- Gripping surface of a robot's paddle; two paddles close on an object and lift it.
- Datum: the paddle's tip and lower edge, in mm. The paddle is 90 long and 36 high.
- Under the pad: a force-sensing film, 87 x 31 x 0.5, starting 1.5 from the tip and 2.5 from the lower edge. It must feel the squeeze.
- Two 3 mm light-beam lenses look out at 15 and 59 from the tip, 18 up. They stand 0.5 above the film.
- Load: objects up to 2.5 kg, held by 20 N of squeeze; 32 N at the motor's limit.
- With nothing between them, the two pads meet and stop the drive.
- Dry rooms. 800 a year.

Friction has to carry the object. Two pads at 20 N must hold 24.5 N, so the friction must be at least 24.5/40 = 0.61. Soft neoprene gives about 0.7, and thus 28 N. Bare metal would slip.

The pad is 2 mm thick. It lets the squeeze through to the film and cushions the stop when the pads meet. At 88 x 32 mm it covers the film with 0.5 mm to spare on each side, and stays inside the paddle's outline.

Two 5 mm holes leave 1 mm round each lens, so the rubber doesn't shade the beam when it is squeezed. The lenses stay below the gripping face, where objects don't scratch them. The pad is die-cut from self-adhesive sheet with its holes in one stroke, and a worn one can be peeled off and replaced.

CAD program (FreeCAD, mm):

```python
"""Pad, drawn flat. The paddle's tip is at x = -113 and its lower edge at y = -25; x runs away from the tip, y up."""

import FreeCAD as App
import Part
from FreeCAD import Vector

PADDLE_X = (-113, -23)
PADDLE_Z = (-25, 11)
PAD_T = 2
BEAM_EYES = [(-98, -7), (-54, -7)]                        # the two light beams


def rect(x0, x1, y0, y1, t, r):
    """A plate from z = 0 to t with its upright edges rounded."""
    plate = Part.makeBox(x1 - x0, y1 - y0, t, Vector(x0, y0, 0))
    return plate.makeFillet(r, [e for e in plate.Edges if e.BoundBox.ZLength > t / 2])


def punch(shape, spots, d, depth):
    """Round holes that are cut with the blank."""
    return shape.cut([Part.makeCylinder(d / 2, depth, Vector(x, y, 0)) for x, y in spots])


def face_layer(t, margin, eye):
    plate = rect(PADDLE_X[0] + margin, PADDLE_X[1] - margin, PADDLE_Z[0] + 1 + margin, PADDLE_Z[1] - 1 - margin, t, 1.5)
    return punch(plate, BEAM_EYES, eye, t)


rubber = face_layer(PAD_T, 1, 5)

result = rubber
Part.show(result)
```
